The right boot of a shuffling toy hangs on a driven leg through a free ankle, and slides on the floor. Origin: on the floor under the ankle; x outward, y forward, z up.

- Leg: a bar 10 mm wide and 6 mm thick, from above to 9 mm below the ankle. Its outer face is straight above the ankle and slants inward by 20 degrees below it.
- Ankle axis: along y at z = 25. The bar has a 2.15 mm eye for a steel pin of 2 × 14 mm, knurled over its front 5 mm, pressed in from the front.
- The boot must stop the leg's roll at 3.5 degrees outward and 23.5 degrees inward.
- A sole closes it from below at z = 2.1, with two 2.3 mm tapping screws at (9, 26) and (11, -13.4), in cups that rise to z = 4.3.
- The other boot's mirror plane is at x = -20.4.

Pull: 90 N downward. 100,000 a year.

It is a hollow shell, open below, so it moulds in ABS from a polished cavity, with a side core from the front for the pin's hole. The dome is about 45 mm wide, 60 mm long and 24 mm high, with walls of 1.4 to 1.8 mm; at the heel, whose outside lies 0.45 mm back, they thin to 1.35 mm behind and about 1.1 mm at the sides. It stays 3.8 mm short of the mirror plane. A collar rises round the ankle; its top slopes down inward by 25 degrees, which gives the leg its way to roll.

Two cheeks cross the boot and hold the leg between them, with about 0.3 mm on either side. One wall, 2.2 mm thick and 5.4 mm outward of the ankle, ends the roll both ways: the leg meets it above the ankle when it leans out, and with its slanted tail when it leans in.

The pin's hole is 1.97 mm and blind, so the pin is pressed home against a floor. A solid rib surrounds it. Behind the leg the pin bears over 1.6 mm, with 0.3 mm allowed for a chamfer on its end, so half of 90 N is 45 / (2 × 1.6) = 14 MPa, which ABS takes.

Two bosses reach down to the sole's screws.

The model, in FreeCAD:

```python
"""Right boot."""

import math
import FreeCAD as App
import Part
from FreeCAD import Vector

WALL = 1.7  # shells
THIN = 1.4  # inner walls and ribs
DRAFT = 0.7  # degrees
FIT = 0.1  # between mouldings that nest
PIN_GRIP = 0.03
LEAD_IN = 0.3
BEYOND = 50  # deeper than any shell: where a trimming body or a cut through may end
PILOT_D = 1.85
BOSS_D = 4.7
PIN_D = 2
ANKLE_Z = 25
BOOT_PLAN = [(1.5, -22.6), (12, -20.2), (20.2, -11.4), (25, 1), (28.8, 14), (28, 27), (21, 35.4), (10, 37.4), (-4, 34.6), (-13.2, 25.6), (-16.4, 11.5), (-16.6, -2),
             (-15.4, -13), (-9, -20.4)]
BOOT_CREST, BOOT_H, BOOT_FULLNESS = (7, 17), 24.1, 2.9
SOLE_Z = (0.6, 2.1)  # underside of the sole, and its seam
HEEL_CAP, HEEL_STEP = [(-20, -11.2), (-9, -12.4, 70), (11.5, -12.4, 45), (25, -7.8), (25, -30), (-20, -30)], 0.45  # its plan, and how far it lies back
SHAFT_ROWS = [(13, -10.6, 16.6, 11.4), (37, -8.6, 9.6, 8)]  # the boot's collar: height, inner and outer side, half depth
SHAFT_TOP, SHAFT_SLOPE, SHAFT_HOLLOW, SHAFT_BLEND = 29.5, 25, 70, 1.5  # its top over the ankle, how steeply that rises outward, and the radius of its dish
SOLE_SCREWS, SOLE_CUP = [(9, 26), (11, -13.4)], 4.3
ANKLE_ROLL = (-3.5, 23.5)  # degrees
CHEEK_Z, STOP_T = 14, 2.2  # two cheeks cross the boot from wall to wall, down to this height, and carry the ankle's stop between them
ANKLE_PIN_Y = -5.2
ANKLE_BOSS = (4, 1.2)  # the solid rib round the pin: its width, and the floor that the pin is pressed against
LEG_W = 10
LEG_T = 6


def outline(corners, z, grow=0.0):
    """A closed wire through counterclockwise corners (x, y), its sides moved out by grow; a third number rounds that corner."""
    starts, ends, arcs = [], [], []
    for i, c in enumerate(corners):
        before, after = corners[i - 1], corners[(i + 1) % len(corners)]
        u = Vector(c[0] - before[0], c[1] - before[1], 0).normalize()
        v = Vector(after[0] - c[0], after[1] - c[1], 0).normalize()
        cross = u.x * v.y - u.y * v.x
        p = Vector(c[0], c[1], z) + (u - v) * (grow / cross)
        if len(c) > 2:
            r = c[2] + (grow if cross > 0 else -grow)
            half = u.getAngle(v) / 2
            start, end = p - u * (r * math.tan(half)), p + v * (r * math.tan(half))
            middle = p + (v - u).normalize() * (r / math.cos(half) - r)
            arcs.append(Part.Arc(start, middle, end).toShape())
        else:
            start = end = p
            arcs.append(None)
        starts.append(start)
        ends.append(end)
    edges = []
    for i, arc in enumerate(arcs):
        if arc:
            edges.append(arc)
        edges.append(Part.LineSegment(ends[i], starts[(i + 1) % len(starts)]).toShape())
    return Part.Wire(edges)


def span(x0, x1, y0, y1, radius=0):
    rounding = (radius,) if radius else ()
    return [(x, y) + rounding for x, y in ((x0, y0), (x1, y0), (x1, y1), (x0, y1))]


def pad(corners, z0, z1, taper=DRAFT):
    """A solid from z0 to z1; its sides lean in by taper on the way."""
    return Part.makeLoft([outline(corners, z0), outline(corners, z1, -lean(z1 - z0, taper))], True, True)


def lean(height, angle=DRAFT):
    return height * math.tan(math.radians(angle))


def post(d, tip, root, x, y):
    """A round post, d across at its tip and drafted toward its root."""
    return Part.makeCone(d / 2, d / 2 + lean(root - tip), root - tip, Vector(x, y, tip))


def pilot(mouth, floor, x, y):
    """A drafted hole for a tapping screw, with a chamfered mouth."""
    r = PILOT_D / 2
    rim = Part.makeCone(r + LEAD_IN, r, LEAD_IN, Vector(x, y, mouth))
    bore = Part.makeCone(r, r - lean(floor - mouth), floor - mouth - LEAD_IN, Vector(x, y, mouth + LEAD_IN))
    return rim.fuse(bore)


def polar(radius, degrees, about=(0, 0)):
    return about[0] + radius * math.cos(math.radians(degrees)), about[1] + radius * math.sin(math.radians(degrees))


def full_oval(a, b, fullness, degrees):
    """A point of a superellipse with half axes a and b."""
    c, s = polar(1, degrees)
    reach = (abs(c) ** fullness + abs(s) ** fullness) ** (-1 / fullness)
    return a * c * reach, b * s * reach


def ring(points):
    """A smooth closed section through points."""
    curve = Part.BSplineCurve()
    curve.interpolate(Points=points, PeriodicFlag=True, Parameters=[float(i) for i in range(len(points) + 1)])
    return Part.Wire([curve.toShape()])


def boot_section(z, size=1.0, inset=0.0):
    """The boot's plan, shrunk toward its crest."""
    points = []
    for x, y in BOOT_PLAN:
        k = size * (1 - inset / math.dist((x, y), BOOT_CREST))
        points.append(Vector(BOOT_CREST[0] + (x - BOOT_CREST[0]) * k, BOOT_CREST[1] + (y - BOOT_CREST[1]) * k, z))
    return ring(points)


def boot_dome(inset=0.0):
    """The right boot's dome, from the floor."""
    rows = [full_oval(1, BOOT_H - inset, BOOT_FULLNESS, k) for k in (*range(0, 84, 7), 86)]
    return Part.makeLoft([boot_section(z, size * (1 - lean(z, 1.5) / BOOT_H), inset) for size, z in rows], True, False, False, 8)


def boot_shaft(inset=0.0):
    """The collar round the ankle, with its slanted, dished top."""
    sections = [outline(span(inner + inset, outer - inset, inset - half, half - inset, 4.5 - inset), z - inset)
                for z, inner, outer, half in SHAFT_ROWS]
    x, z = polar(SHAFT_HOLLOW, 90 + SHAFT_SLOPE, (0, SHAFT_TOP))
    dish = Part.makeCylinder(SHAFT_HOLLOW + inset, 2 * BEYOND, Vector(x, -BEYOND, z), Vector(0, 1, 0))
    return Part.makeLoft(sections, True, True).cut(dish)


STOP_X = LEG_W / 2 + lean(SHAFT_TOP + lean(LEG_W / 2, SHAFT_SLOPE) - ANKLE_Z, -ANKLE_ROLL[0])  # the wall in the boot that ends the roll both ways


def ankle_slot():
    """Where the leg stands in the boot; its outer end is the ankle's stop."""
    top = SHAFT_TOP + lean(LEG_W / 2, SHAFT_SLOPE)
    return pad(span(-LEG_W / 2 - 2.2, STOP_X + lean(top - CHEEK_Z), -LEG_T / 2 - 0.4, LEG_T / 2 + 0.4), CHEEK_Z, 36)


def boot():
    heel = pad(HEEL_CAP[::-1], -1, ANKLE_Z, -DRAFT)
    heel = heel.common(boot_dome(-1)).cut(boot_dome(HEEL_STEP))

    room = boot_dome(WALL + FIT).fuse(boot_shaft(THIN + FIT))
    cheeks = LEG_T / 2 + 0.3 + THIN
    gap = cheeks - THIN
    x0, x1 = STOP_X - 1, STOP_X + STOP_T
    walls = [(-BEYOND, -cheeks), (BEYOND, -cheeks), (BEYOND, -gap), (x1, -gap), (x1, gap), (BEYOND, gap),
             (BEYOND, cheeks), (-BEYOND, cheeks), (-BEYOND, gap), (x0, gap), (x0, -gap), (-BEYOND, -gap)]
    room = room.cut(pad(walls, CHEEK_Z, 40, -DRAFT))
    room = room.cut(pad(span(-BEYOND, STOP_X, 0.5 - cheeks, cheeks - 0.5), ANKLE_Z - 3, 40, -DRAFT))
    room = room.cut(pad(span(-ANKLE_BOSS[0] / 2, ANKLE_BOSS[0] / 2, ANKLE_PIN_Y - ANKLE_BOSS[1], SHAFT_ROWS[0][3] - 1), ANKLE_Z - 2.4, 40, -DRAFT))
    for x, y in SOLE_SCREWS:
        room = room.cut(post(BOSS_D, SOLE_CUP, 30, x, y))

    shell = boot_dome().fuse(boot_shaft())
    # the seam where the collar rises from the dome
    seam = [e for e in shell.Edges
            if all(SHAFT_ROWS[0][0] < v.Z < ANKLE_Z and v.Y < SHAFT_ROWS[0][3] for v in e.Vertexes)]
    shell = shell.makeFillet(SHAFT_BLEND, seam)
    shell = shell.cut(heel)
    shell = shell.cut(Part.makeBox(2 * BEYOND, 2 * BEYOND, BEYOND, Vector(-BEYOND, -BEYOND, SOLE_Z[1] - BEYOND)))
    shell = shell.cut(room).cut(ankle_slot())
    shell = shell.cut(Part.makeCylinder((PIN_D - PIN_GRIP) / 2, 14 - ANKLE_PIN_Y, Vector(0, ANKLE_PIN_Y, ANKLE_Z), Vector(0, 1, 0)))
    for (x, y), depth in zip(SOLE_SCREWS, (14.5, 9)):
        shell = shell.cut(pilot(SOLE_CUP, SOLE_CUP + depth, x, y))
    return shell


result = boot()
Part.show(result)
```
